A small camera sits in the nose of a drone, between two upright side plates 19 mm apart. Both are the same piece, 10,000 a year.

Take y forward from the body centre and z up from the floor's top face. The floor is 3 mm thick, with slots of 2.6 x 6.1 mm at y 73.5 and 97.5; another sheet closes the front slot from below. The deck's underside is at z 35, set by metal posts. The deck is 2 mm thick, has one such slot at y 88, and ends at y 101.5.

The camera has two M2 holes in each side, 8 mm apart. It must tilt from level to 40 degrees up and stay put through vibration. Its plug and lead come out at the back. There is no room for brackets or screws into floor or deck, and the deck's front edge needs protection from knocks.

With no screws allowed, floor and deck must do the holding. I rout the plate from 2.5 mm phenolic laminate, with two tabs below and one above. Its shoulders stand at 35.2 mm, 0.2 mm above the posts, so the deck springs over them and clamps the plate. Routing holds about ±0.1 mm and the posts ±0.05 mm, so even the lowest plate stands 0.05 mm above the tallest post. With shoulders at 35.05 mm, a plate could end 0.1 mm below the posts and rattle. If one plate of a pair is taller and lifts the deck off the other, the camera's screws tie the other to it.

The lower tabs are 2.7 mm long and end short of the sheet that closes the front slot. Small round reliefs beside each tab let the shoulders seat fully.

The camera pivots on an M2 screw at y 104, z 17.5. Its second screw runs in a curved slot of 8 mm radius that spans 40 degrees, and tightening both fixes the tilt. Behind the slot the plate is hollowed between z 12 and 25, back from y 91, to let the plug out. At the top front, a horn stands 1 mm ahead of the deck's edge and reaches to 0.2 mm below its top, and takes a knock first.

The part in CadQuery (millimetres):

```python
"""Camera plate, drawn flat: X is the brief's y, Y is its z, and the thickness runs along Z. Clamped between floor and deck, and located by three tabs; reliefs beside the tabs let the shoulders seat."""

import math
import cadquery as cq

PLATE_T = 3
TOP_T = 2
CAMERA_T = 2.5
POST_L = 35
M2_CLEAR = 2.4
RELIEF_D = 1.6  # round reliefs beside the tabs
CAMERA_NIP = 0.2  # the shoulders stand this much above the posts, so the deck is sprung over them and clamps the plates; routing and posts can take 0.15 of it
CAMERA_H = POST_L + CAMERA_NIP
TAB_L = 6
LOWER_TABS = (73.5, 97.5)
UPPER_TAB = 88
TAB_SHORT = 0.3  # the lower tabs end inside the floor, clear of the sheet that closes the front slot
TAB_CHAMFER = 0.5
CAMERA_NOSE = [(104, 0, 1), (111, 17, 8), (104.5, POST_L + TOP_T, 1), (102.5, POST_L + TOP_T, 0.5), (102.5, CAMERA_H, 1)]  # the horn guards the deck's edge
CAMERA_TAIL = [(80, CAMERA_H, 0.5), (80, 31, 1), (91, 25, 5), (91, 12, 5), (72, 12, 4), (68, 8, 4), (68, 0, 0.5)]  # hollow for the camera's plug
CAMERA_PIVOT = (104, POST_L / 2)
TILT_R, TILT_RANGE = 8, 40  # slot for the camera's second screw


def across_y(half):
    """A whole outline from its right half."""
    return half + [(-x, y, r) for x, y, r in reversed(half) if x]


def outline(corners):
    """A sketch through the corners, each rounded to its own radius."""
    points = [c[:2] for c in corners]
    sketch = cq.Sketch().polygon(points + points[:1])
    for x, y, radius in corners:
        if radius:
            sketch = sketch.vertices(cq.selectors.NearestToPointSelector((x, y, 0))).fillet(radius).reset()
    return sketch


def tab(middle, base, height):
    """Corners of a tab with a chamfered tip, in the order in which an anticlockwise outline meets them."""
    way = math.copysign(1, height)
    flank = [(TAB_L / 2, base, 0), (TAB_L / 2, base + height - way * TAB_CHAMFER, 0), (TAB_L / 2 - TAB_CHAMFER, base + height, 0)]
    return [(middle + way * x, y, r) for x, y, r in across_y(flank)]


def swing(radius, angle):
    """A point on a circle around the camera's pivot."""
    a = math.radians(angle)
    return (CAMERA_PIVOT[0] + radius * math.cos(a), CAMERA_PIVOT[1] + radius * math.sin(a))


tabs_below = [corner for y in LOWER_TABS for corner in tab(y, 0, -PLATE_T + TAB_SHORT)]
tab_roots = [(y, 0) for y in LOWER_TABS] + [(UPPER_TAB, CAMERA_H)]
reliefs = [(x + side * (TAB_L + RELIEF_D) / 2, y) for x, y in tab_roots for side in (-1, 1)]
slot_inner, slot_outer = TILT_R - M2_CLEAR / 2, TILT_R + M2_CLEAR / 2

plate = (
    cq.Workplane("XY")
    .placeSketch(outline(tabs_below + CAMERA_NOSE + tab(UPPER_TAB, CAMERA_H, TOP_T - CAMERA_NIP) + CAMERA_TAIL))
    .extrude(CAMERA_T)
)
holes = (
    cq.Workplane("XY")
    .pushPoints(reliefs)
    .circle(RELIEF_D / 2)
    .extrude(CAMERA_T)
)
pivot = cq.Workplane("XY").pushPoints([CAMERA_PIVOT]).circle(M2_CLEAR / 2).extrude(CAMERA_T)
slot = (
    cq.Workplane("XY")
    .moveTo(*swing(slot_outer, 180))
    .threePointArc(swing(slot_outer, 180 + TILT_RANGE / 2), swing(slot_outer, 180 + TILT_RANGE))
    .tangentArcPoint(swing(slot_inner, 180 + TILT_RANGE), relative=False)
    .threePointArc(swing(slot_inner, 180 + TILT_RANGE / 2), swing(slot_inner, 180))
    .tangentArcPoint(swing(slot_outer, 180), relative=False)
    .close()
    .extrude(CAMERA_T)
)

result = plate.cut(holes).cut(pivot).cut(slot)
```
